Two wheel arms of a small indoor robot must rock together, from 4.5° up to 7° down, and this shaft is both their pivot and their tie. Measured from its middle, it runs in two polymer bushes of 16.06 mm bore between 94.8 and 106.8 mm on each side; the 8 mm thick arms start at 107 mm, with 12 mm bores, keyways 4 mm wide for 4 × 4 × 8 mm keys, and an 18 mm washer with an M4 screw that clamps each arm from outside. One arm may twist against the other with 2.5 N m, the wheels trail 62 mm behind, wet floors are close below, and 100 shafts are needed a year.

The shaft must keep both wheels at one height, so stiffness and the angle between the keyways matter more than strength. I use 16 mm bright stainless bar, whose own skin runs in the bushes and doesn't rust near a wet floor. Over the 214 mm between the arms, 2.5 N m twists it by about 0.06°, or 0.07 mm at a wheel.

Both ends are turned to 11.96 mm, which slips into the arms' bores, and the shoulders at ±107 mm place the arms. Each end stops at 114.5 mm, 0.5 mm short of the arm's outer face, so the washer clamps the arm and not the shaft. The ends are tapped M4, 9 mm deep.

Both keyways are milled in one set-up, on the same side, because any angle between them would lift one wheel. At a 6 mm radius the key takes 2,500 / 6 = 417 N. On 1.5 × 7.5 mm of the arm that is 37 MPa, which aluminium stands.

The model, in build123d:

```python
"""Pivot shaft. Ties the two brackets together, so that the wheels rise and drop as one and the robot doesn't lean."""

import math
from build123d import *

PITCH = {2.5: 0.45, 3: 0.5, 4: 0.7, 5: 0.8, 6: 1, 8: 1.25, 12: 1.75}  # ISO 261, coarse
TAP_DRILL = {3: 2.5, 4: 3.3, 5: 4.2, 6: 5, 8: 6.8, 12: 10.2}
DRILL_POINT = 118
EDGE = 0.5  # lead-in and edge break
MOTOR_FACE_X = 107
END_NIP = 0.5
END_THREAD = 9
SLIP = 0.04  # comes off a shaft that slips into a reamed or bored hole
PIVOT_D = 16
PIVOT_END_D = 12
PIVOT_KEY_W = 4
PIVOT_KEY_L = 8
PIVOT_KEY_SEAT = 3.5
BRACKET_T = 8


def tan(degrees):
    return math.tan(math.radians(degrees))


def polar(r, degrees):
    return r * math.cos(math.radians(degrees)), r * math.sin(math.radians(degrees))


def both_sides(*points):
    return [(side * x, y) for x, y in points for side in (1, -1)]


def radial(r, degrees, z):
    """A place whose Z points away from the axis."""
    return Plane((*polar(r, degrees), z), x_dir=(0, 0, 1), z_dir=(*polar(1, degrees), 0)).location


def outline(points, plane=Plane.XZ, radii=None):
    """A closed outline; radii rounds the corners that it numbers."""
    with BuildSketch(plane) as sketch:
        Polygon(*points, align=None)
        for k, r in (radii or {}).items():
            fillet(sketch.vertices().sort_by_distance((*points[k], 0))[0], r)
    return sketch.sketch


def drill_tip(d):
    return d / 2 / tan(DRILL_POINT / 2)


def drill_depth(d, thread):
    """Full depth of the tap drill under a blind thread."""
    return round(thread + 3.5 * PITCH[d], 1)


class TappedHole(BasePartObject):
    """A blind thread, with its tap drill and the drill's point, running down from each location."""

    def __init__(self, d, thread):
        core, depth = TAP_DRILL[d] / 2, drill_depth(d, thread)
        section = outline([(0, 0), (d / 2, 0), (d / 2, -thread), (core, -thread), (core, -depth), (0, -depth - drill_tip(2 * core))])
        super().__init__(Solid.revolve(section.face(), 360, Axis.Z), mode=Mode.SUBTRACT)


def solid_section(points):
    return outline([(0, points[0][1]), *points, (0, points[-1][1])])


PIVOT_END, _pivot_seat = MOTOR_FACE_X + BRACKET_T - END_NIP, (PIVOT_END_D - SLIP) / 2
PIVOT_OUTLINE = [(_pivot_seat - EDGE, PIVOT_END), (_pivot_seat, PIVOT_END - EDGE), (_pivot_seat, MOTOR_FACE_X), (PIVOT_D / 2 - EDGE, MOTOR_FACE_X), (PIVOT_D / 2, MOTOR_FACE_X - EDGE)]

with BuildPart() as shaft:
    revolve(solid_section([(r, -z) for r, z in PIVOT_OUTLINE] + PIVOT_OUTLINE[::-1]), Axis.Z)
    with Locations(Pos(0, 0, PIVOT_END), Rot(180, 0, 0) * Pos(0, 0, PIVOT_END)):
        TappedHole(4, END_THREAD)
    with BuildSketch(radial(PIVOT_KEY_SEAT, 0, 0)):
        with Locations(*both_sides((PIVOT_END, 0))):
            SlotCenterToCenter(2 * PIVOT_KEY_L, PIVOT_KEY_W)
    extrude(amount=PIVOT_D, mode=Mode.SUBTRACT)

result = shaft.part
```
